- Keeps a copper ring from spreading at 150,000 rpm. The ring closes one end of a motor armature's cage, and brazing has left it soft.
- Datum: the axis, and the ring's outer end face.
- Copper ring: 19.54 mm outside, 12.4 mm inside, 5 mm long, ground on the outside.
- Next to it lies the armature's iron, 20.4 mm in diameter.
- The assembled armature is lowered through a stator bore of 21 mm, with this part on it.
- It must stay tight at full speed and may be fitted hot.
- Vacuum, no corrosion.
- 800 a year, two to an armature.

The room decides this part: between 19.54 and 21 mm there is space for a wall of only about half a millimetre, so it has to be very strong. I use 42CrMo4, turned, hardened to 40 HRC and ground inside and out.

The sleeve is 19.50 mm inside, 20.70 mm outside and 5 mm long. Its own spin stresses the 0.6 mm wall with 7,850 × 158² = 196 MPa. If the copper carried nothing at all, it would press outwards with 52 MPa and add 52 × 9.77 / 0.56 = 907 MPa, since the chamfers leave 0.56 mm of wall on average. The sum, about 1,100 MPa, is this steel's yield, so the sleeve relies on the share that the copper carries; a spin test has to confirm it.

The 0.04 mm of interference asks for at least 170 K of heating. Spin alone opens the sleeve by about 0.02 mm, so it stays tight. A chamfer inside one end leads it onto the copper; one outside the other end leads the armature into the stator.

The model, in CadQuery:

```python
"""Cage sleeve."""

import cadquery as cq

END_RING_T = 5
SLEEVE_R = (9.75, 10.35)
SLEEVE_LEAD = (0.3, 0.6)  # inside for the end ring, outside for the stator's bore
SLEEVE_BORE = [(SLEEVE_R[0], 0), (SLEEVE_R[0], END_RING_T - SLEEVE_LEAD[1]), (SLEEVE_R[0] + SLEEVE_LEAD[0], END_RING_T)]
SLEEVE_RIM = [(SLEEVE_R[1] - SLEEVE_LEAD[0], 0), (SLEEVE_R[1], SLEEVE_LEAD[1]), (SLEEVE_R[1], END_RING_T)]
profile = [*SLEEVE_RIM, *SLEEVE_BORE[::-1]]

result = cq.Workplane("XZ").polyline(profile).close().revolve(360, (0, 0, 0), (0, 1, 0))
```
